An upright in a wafer turret must guide its air lift parallel to the turret's axis and keep the lift's ring centred on it. From that axis on the base's top face, a 15 mm wide rail with M3 holes at heights 60, 100 and 140 mm lies against x = −15, centred on y = 128, and its carriage runs 4 mm off that plane; the cylinder's side plate (x −13 to −1, height 26 to 159) joins at y = 146, a track plate rests on top at 163, and another wall covers the front at y = 111. If an arm sticks, the cylinder pushes up with at most 245 N at y = 179 against a load at y = −53, a couple of 57 N m; the air is clean, at 20 to 25 °C, and 60 are built a year.

A rail is only as straight and upright as its seat, so I put the seat on a solid column, 39 × 35 × 163 mm, milled from 6061 and anodised. The seat, its shoulder and both ends are milled in one set-up, which makes the rail square to the base.

The rail is pushed against the shoulder, which sets its direction. The shoulder is 2 mm high and so stays 2 mm below the carriage.

Two M5 screws and two 4 mm dowels hold the foot. The dowels stand diagonally, 31 mm apart, one in a reamed hole and one in a slot that points at it. They bring the ring back to the turret's centre after dismantling.

Two M4 screws pass through the wall into the side plate. Their heads are sunk 5 mm, as another wall covers the front. Even if holes took half the width, the couple would give 57 000 / (19.5 × 35² / 6) = 14 MPa, so stiffness sets the section.

The model, in build123d:

```python
"""Guide wall."""

from collections import namedtuple
from math import atan2, degrees, hypot
from build123d import *

UP = (0, 0, 1)
DOWN = (0, 0, -1)
RIGHT = (1, 0, 0)
BACK = (0, 1, 0)
CUT = Mode.SUBTRACT
Screws = namedtuple("Screws", "standard d length way seats sunk washer split", defaults=[0, False, 0])
CAP = "ISO4762"
FLAT = "ISO10642"
PIN = "ISO2338"
PITCH = {2: 0.4, 2.5: 0.45, 3: 0.5, 4: 0.7, 5: 0.8, 6: 1}
CLEARANCE = {2: 2.4, 2.5: 2.9, 3: 3.4, 4: 4.5, 5: 5.5, 6: 6.6}
COUNTERBORE = {2.5: 5, 3: 6.5, 4: 8, 5: 9.5, 6: 11}
LOCATE = 0.01
BASE_THICK = 15
TRACK_Z = (163, 171)
GUIDE_WALL = ((-12, 27), (111, 146))
TRACK_SCREWS = Screws(CAP, 5, 12, DOWN, [(x, y, TRACK_Z[1] - 5.2) for x, y in [(-15, 105.5), (24, 105.5), (59, 105.5), (7, 139.5)]], 5.2)
SIDE_PLATE_SCREWS = Screws(CAP, 4, 40, BACK, [(-6.5, 116, z) for z in (45, 120)], 5)
FOOT_SCREWS = Screws(CAP, 5, 20, UP, [(x, y, 5.5 - BASE_THICK) for x, y in [
    (-36, -87), (-26, -71), (21, -71), (42, -72), (-15, 71), (40, 71), (-203.5, -30), (-203.5, 55), (-171, 78),
    (2, 123), (16, 135), (-12, 105.5), (40, 105.5), (59, 105.5), (-128, 96)]], 5.5)
BASE_DOWELS = Screws(PIN, 4, 12, UP, [(x, y, -7) for x, y in [(18, -87), (46, -87), (-24, 71), (49, 71), (-203.5, -15), (-203.5, 40), (19, 118), (-4, 139)]])
DOWEL_SLOT = 1  # a dowel's slot is so much longer than it is wide
LIFT_RAIL_AT = (-15, 128)
LIFT_RAIL_WIDE = 15
RAIL_SEAT = 16.5
RAIL_SHOULDER = (3, 2)  # width and height of the edge that a rail is pushed against
LIFT_RAIL_SCREWS = Screws(CAP, 3, 12, RIGHT, [(LIFT_RAIL_AT[0] - 5.5, LIFT_RAIL_AT[1], z) for z in (60, 100, 140)], 4.5)


def block(xs, ys, zs, mode=Mode.ADD):
    with Locations((min(xs), min(ys), min(zs))):
        Box(abs(xs[1] - xs[0]), abs(ys[1] - ys[0]), abs(zs[1] - zs[0]), align=Align.MIN, mode=mode)


def outline(corners):
    """A polygon; a third number rounds that corner."""
    with BuildSketch() as sketch:
        with BuildLine():
            Polyline([c[:2] for c in corners], close=True)
        make_face()
        for x, y, radius in (c for c in corners if len(c) == 3):
            fillet(sketch.vertices().sort_by_distance((x, y, 0))[0], radius)
    return sketch.sketch


def prism(shape, span, axis="z", mode=Mode.ADD):
    """Extrudes corners or a sketch, drawn in (x, y), (x, z) or (y, z), over a span of the third axis."""
    plane, way = {"z": (Plane.XY, UP), "y": (Plane.XZ, BACK), "x": (Plane.YZ, RIGHT)}[axis]
    sketch = outline(shape) if isinstance(shape, list) else shape
    extrude(Pos(Vector(way) * span[0]) * (plane * sketch), span[1] - span[0], dir=way, mode=mode)


def rounds(starts, way, d, length, mode=Mode.ADD):
    with Locations(*[Plane(start, z_dir=way) for start in starts]):
        Cylinder(d / 2, length, align=(Align.CENTER, Align.CENTER, Align.MIN), mode=mode)


def drill(starts, way, d, depth):
    rounds(starts, way, d, depth, CUT)


def groove(paths, width):
    with BuildSketch() as sketch:
        for a, b in (pair for path in paths for pair in zip(path, path[1:])):
            with Locations(((a[0] + b[0]) / 2, (a[1] + b[1]) / 2)):
                SlotCenterToCenter(hypot(b[0] - a[0], b[1] - a[1]), width, rotation=degrees(atan2(b[1] - a[1], b[0] - a[0])))
    return sketch.sketch


def some(screws, *numbers):
    return screws._replace(seats=[screws.seats[n] for n in numbers])


def clear(*sets):
    """Clearance holes, with their counterbores or countersinks."""
    for s in sets:
        drill(s.seats, s.way, CLEARANCE[s.d], s.length)
        if s.sunk:
            drill(s.seats, -Vector(s.way), COUNTERBORE[s.d], s.sunk)
        if s.standard == FLAT:
            with Locations(*[Plane(seat, z_dir=s.way) for seat in s.seats]):
                Cone(1.12 * s.d, s.d / 2, 0.62 * s.d, align=(Align.CENTER, Align.CENTER, Align.MIN), mode=CUT)


def tap(*sets, through=0):
    """Tapped holes: the thread runs 1.5 pitches past the screw's tip, and the drill 3 more."""
    for s in sets:
        drill(s.seats, s.way, s.d, s.length + 1.5 * PITCH[s.d] + through)
        if not through:
            drill(s.seats, s.way, s.d - PITCH[s.d], s.length + 4.5 * PITCH[s.d])


def ream(*sets):
    """Reamed holes H7, 1 longer than the dowel at each end; the drill goes 1.5 further."""
    for s in sets:
        for d, past in ((s.d, 1), (s.d - 0.2, 2.5)):
            drill([Vector(seat) - Vector(s.way) * past for seat in s.seats], s.way, d, s.length + 2 * past)


def dowel_slot(dowel, toward, past=1):
    """A slot that points at the seat which locates the piece: its dowel keeps the piece from turning, and their distance is free."""
    seat = Vector(dowel.seats[0])
    half = Vector(toward[0] - seat.X, toward[1] - seat.Y).normalized() * DOWEL_SLOT / 2
    prism(groove([[tuple(seat - half), tuple(seat + half)]], dowel.d + LOCATE), (seat.Z - past, seat.Z + dowel.length + past), mode=CUT)


def hole_and_slot(pair):
    """The seats of a piece that is set down on two dowels."""
    ream(some(pair, 0))
    dowel_slot(some(pair, 1), pair.seats[0])


x, y = LIFT_RAIL_AT
edge = y - LIFT_RAIL_WIDE / 2
with BuildPart() as p:
    block(*GUIDE_WALL, (0, TRACK_Z[0]))
    block((x, GUIDE_WALL[0][0]), (edge - RAIL_SHOULDER[0], edge + RAIL_SEAT), (0, TRACK_Z[0]))
    block((x - RAIL_SHOULDER[1], x), (edge - RAIL_SHOULDER[0], edge), (0, TRACK_Z[0]))
    clear(SIDE_PLATE_SCREWS)
    tap(some(FOOT_SCREWS, 9, 10), some(TRACK_SCREWS, 3), LIFT_RAIL_SCREWS)
    hole_and_slot(some(BASE_DOWELS, 6, 7))

result = p.part
```
